A carrying handle for a filled container; it swings over the cap and lies on either shoulder when not in use.

- Datum: the swing axis, horizontal, through two fixed plastic bars before and behind the neck.
- Each bar is 10 mm high and 4.3 mm thick, free from 57 to 79.5 mm from the neck's centre, with R3 roots. There is 8.6 mm of space below it. The bars are closed at both ends.
- Cap: 108.5 mm across, top 35 mm above the axis.
- Hand: 80 mm across the palm, 40 mm clear above the cap.
- Lying down, it may reach 105 mm sideways from the axis.
- Load: 96 N daily, 300 N in a snatch, upward.
- Damp rooms, splashes of bleach and ethanol.
- 20,000 a year.

The closed bars mean that the handle's ends must be wrapped round them at assembly. Each ends in an open pear-shaped hook, about 14 mm inside, which is pinched shut on the bar.

One strip of 301 stainless, 17 x 1.6 mm, does everything, and a progressive die suits the volume. At the eye the strip's width lies along the bar. At the corner it must stand across the bend, so each leg twists a quarter turn over 34 mm. The corners are bent to R16.

The grip's underside stands 83 mm from the axis, 48 mm above the cap. A trough 92 mm long at its floor and 1.4 mm deep stiffens it and puts a back with sloping sides on the fingers.

The grip's middle governs. With an 80 mm hand, 300 N gives 150 N x 48 mm / 10.3 mm³ = 700 MPa. Half-hard strip yields at about 760 MPa, so the grip springs back after a snatch. The daily load gives about 224 MPa. The snatch sets the thickness: with the same trough, 1.21 mm strip has only 7.5 mm³ and would reach 960 MPa, a quarter over its yield, which may leave the grip bent.

The model, in CadQuery:

```python
"""Strap, lying down along -X from the swing axis, which is Y.

The eyes are drawn as pinched on the bars; before that their mouths must be open wider than the bar's 4.3 mm.
"""

from math import cos, radians, sin, tan
import cadquery as cq

STRAP_W = 17
STRAP_T = 1.6
LEG_Y, REACH, BOW_R = 68, 85, 16
TWIST_X, TWIST_L = -19, 34
EYE_R, EYE_X, EYE_ANGLE, EYE_TAIL, KINK_R = 8, -2, 35, 8, 6
GRIP_L, GRIP_W, GRIP_R, GRIP_DEPTH = 92, 9, 3, 1.4  # the floor of the trough, which is embossed between flat rims


def grip():
    """The strap's straight middle, pressed into a trough whose back lies on the fingers."""
    outline = (
        cq.Sketch()
        .rect(GRIP_L + 2 * GRIP_DEPTH, GRIP_W + 2 * GRIP_DEPTH)
        .vertices()
        .fillet(GRIP_R + GRIP_DEPTH)
    )
    back, trough = [
        cq.Workplane("YZ", origin=(way * STRAP_T / 2 - REACH, 0, 0))
        .placeSketch(outline)
        .extrude(GRIP_DEPTH, taper=45)
        for way in (1, -1)
    ]
    return (
        cq.Workplane(origin=(-REACH, 0, 0))
        .box(STRAP_T, 2 * (LEG_Y - BOW_R), STRAP_W)
        .union(back)
        .cut(trough)
    )


def eye_line(d):
    """The line of the pear-shaped eye, at a distance d outside its middle line."""
    a = radians(EYE_ANGLE)
    kink_x = EYE_X - EYE_R / sin(a) - KINK_R * tan(a / 2)
    kink = [
        (kink_x + (KINK_R - d) * sin(b), KINK_R - (KINK_R - d) * cos(b))
        for b in (0, a / 2, a)
    ]
    top, bottom = [(EYE_X - (EYE_R + d) * sin(a), way * (EYE_R + d) * cos(a)) for way in (1, -1)]
    tail = (bottom[0] - EYE_TAIL * cos(a), bottom[1] + EYE_TAIL * sin(a))
    return [(TWIST_X, d), *kink, top, (EYE_X + EYE_R + d, 0), bottom, tail]


# Eye
outer, inner = eye_line(STRAP_T / 2), eye_line(-STRAP_T / 2)
eye = (
    cq.Workplane("XZ", origin=(0, -LEG_Y, 0))
    .moveTo(*outer[0])
    .lineTo(*outer[1])
    .threePointArc(outer[2], outer[3])
    .lineTo(*outer[4])
    .threePointArc(outer[5], outer[6])
    .lineTo(*outer[7])
    .lineTo(*inner[7])
    .lineTo(*inner[6])
    .threePointArc(inner[5], inner[4])
    .lineTo(*inner[3])
    .threePointArc(inner[2], inner[1])
    .lineTo(*inner[0])
    .close()
    .extrude(STRAP_W / 2, both=True)
)

# Quarter twist, eased at both ends
sections = [
    cq.Workplane("YZ", origin=(TWIST_X - TWIST_L * k / 8, -LEG_Y, 0))
    .transformed(rotate=(0, 0, 45 * (cos(radians(180 * k / 8)) - 1)))
    .rect(STRAP_W, STRAP_T)
    .val()
    for k in range(9)
]
twist = cq.Workplane(obj=cq.Solid.makeLoft(sections))

# Bow
bow_x, bow_y = BOW_R - REACH, BOW_R - LEG_Y
r_out, r_in = BOW_R + STRAP_T / 2, BOW_R - STRAP_T / 2
c45 = cos(radians(45))
bow = (
    cq.Workplane()
    .moveTo(bow_x - r_out, bow_y)
    .threePointArc((bow_x - r_out * c45, bow_y - r_out * c45), (bow_x, bow_y - r_out))
    .lineTo(TWIST_X - TWIST_L, bow_y - r_out)
    .lineTo(TWIST_X - TWIST_L, bow_y - r_in)
    .lineTo(bow_x, bow_y - r_in)
    .threePointArc((bow_x - r_in * c45, bow_y - r_in * c45), (bow_x - r_in, bow_y))
    .close()
    .extrude(STRAP_W / 2, both=True)
)

leg = bow.union(twist).union(eye)
result = grip().union(leg).union(leg.mirror("XZ"))
```
